Job: the small gear and shaft in the middle of a servo's gear train. Heights count from the top of its lower bush.

It turns in two brass bushes of 2.02 mm bore, each 2.4 mm long: one ends at 0, the other starts at 5.35. Between them, from the bottom up, it carries a cup-shaped wheel whose hub seats from 0.1 to 2.25, and then drives a 50-tooth wheel of module 0.3 at 9.0 mm centres, which lies at 2.7 to 5.0. The ratio there is 5:1.

At stall it transmits 0.19 N·m, with 135 N at the driving teeth, 29 N at the cup's own teeth, which lie 3.2 below 0, and 95 N on the upper bush. The cup must not slip, and its hub is softer than a hardened gear. The assembly needs a little end float. Greased, reversing constantly, up to about 1,250 rpm. 20,000 a year.

A 5:1 ratio at these centres means 10 teeth of module 0.3. Their root is only 2.52 mm across, so a 2 mm bore for a separate pin would leave 0.26 mm of wall. The pinion is therefore solid, with a journal at each end.

It is turned from both ends in 16MnCr5, hobbed, case-hardened, and ground to 2 mm on the journals. The upper one takes 95 N at stall and bends at 95 × 1.2/0.785 = 145 MPa, which is easy for this steel.

The teeth are shifted +0.45 to avoid undercut, and their tips are turned to 3.76 mm, which keeps a land on them. Toward the cup's end the same teeth are turned down to 3.3 mm over 2.15 mm. The hub is pressed on there, so tooth shape transmits the torque, and a shoulder sets its position.

The end faces leave 0.1 mm to each bush. Each journal is 2.3 mm long.

The part in CadQuery (millimetres):

```python
"""Second pinion, drawn upside down: z = 0 is the end of its upper journal, 7.55 above the top of its lower bush.

The constants that end in _Z count from the servo's base, where the top of that bush lies at 30.5;
LOWER_BUSH_Z and UPPER_BUSH_Z are the bushes of the neighbouring shaft."""

import math
import cadquery as cq

SMALL_PINION = (0.3, 10, 0.45)  # module, teeth, shift
SMALL_PINION_TIP = 3.76
PRESSURE_ANGLE, BACKLASH = 20, 0.01  # backlash of each pinion and of the output wheel
PIN_D = 2
END_PLAY, FACE_GAP = 0.1, 0.45  # the float of each gear either way, and the room between wheels that overlap
EDGE = 0.15  # chamfer of the blanks
SECOND_STUB = 3.3
FIRST_FACE, SECOND_FACE, THIRD_FACE, OUTPUT_FACE = 1.1, 1.4, 2.3, 4.3  # of the wheels
BUSH_H = 2.4
LOWER_BUSH_Z = 22.6
CUP_DEPTH = 4
FIRST_Z = LOWER_BUSH_Z + BUSH_H + END_PLAY / 2
SECOND_Z = FIRST_Z + FIRST_FACE + FACE_GAP
OUTPUT_Z = SECOND_Z + SECOND_FACE + FACE_GAP
GEAR_TOP = OUTPUT_Z + OUTPUT_FACE + FACE_GAP + THIRD_FACE
CUP_H = OUTPUT_Z + OUTPUT_FACE - SECOND_Z
UPPER_BUSH_Z = GEAR_TOP + END_PLAY
BOSS_Z = UPPER_BUSH_Z + 0.25  # underside of the cover's bosses, and of the second gear's upper bush
JOURNAL_L = 2.3  # at each end of the second pinion
SECOND_PINION_Z = SECOND_Z + CUP_DEPTH - JOURNAL_L
SECOND_PINION_H = BOSS_Z - END_PLAY + JOURNAL_L - SECOND_PINION_Z


def polar(radius, degrees):
    return (radius * math.cos(math.radians(degrees)), radius * math.sin(math.radians(degrees)))


def teeth_outline(module, teeth, shift):
    """Involute teeth with round roots; one tooth lies on +x."""
    alpha, pitch_r = math.radians(PRESSURE_ANGLE), module * teeth / 2
    base_r, root_r = pitch_r * math.cos(alpha), pitch_r + module * (shift - 1.25)
    tip_r = pitch_r + module * (shift + 1)
    thickness = module * (math.pi / 2 + 2 * shift * math.tan(alpha)) - BACKLASH
    foot_r = max(base_r, root_r + 0.25 * module)
    flank = []
    for k in range(5):
        r = foot_r + (tip_r - foot_r) * (k / 4) ** 1.5
        roll = math.acos(min(1, base_r / r))
        flank.append((r, math.degrees(thickness / (2 * pitch_r) + math.tan(alpha) - alpha - math.tan(roll) + roll)))
    step, foot, land = 360 / teeth, flank[0][1], flank[-1][1]
    outline = cq.Workplane("XY").moveTo(*polar(foot_r, -foot))
    for k in range(teeth):
        mid = k * step
        outline = (
            outline.spline([polar(r, mid - half) for r, half in flank[1:]], includeCurrent=True)
            .threePointArc(polar(tip_r, mid), polar(tip_r, mid + land))
            .spline([polar(r, mid + half) for r, half in flank[-2::-1]], includeCurrent=True)
            .threePointArc(polar(root_r, mid + step / 2), polar(foot_r, mid + step - foot))
        )
    return outline.close()


def second_pinion_blank():
    """Solid, with a journal at each end; from the end that carries the wheel."""
    pin, tip, seat, top = PIN_D / 2, SMALL_PINION_TIP / 2, SECOND_STUB / 2, SECOND_PINION_H
    end, shoulder = top - JOURNAL_L, top - JOURNAL_L - (CUP_H - CUP_DEPTH)
    return [(pin - EDGE, top), (pin, top - EDGE), (pin, end), (seat - EDGE, end), (seat, end - EDGE), (seat, shoulder), (tip, shoulder),
            (tip, JOURNAL_L + EDGE), (tip - EDGE, JOURNAL_L), (pin, JOURNAL_L), (pin, EDGE), (pin - EDGE, 0)]


blank = (
    cq.Workplane("XZ")
    .polyline(second_pinion_blank() + [(0, 0), (0, SECOND_PINION_H)])
    .close()
    .revolve(360, (0, 0, 0), (0, 1, 0))
)

result = blank.intersect(teeth_outline(*SMALL_PINION).extrude(SECOND_PINION_H))
```
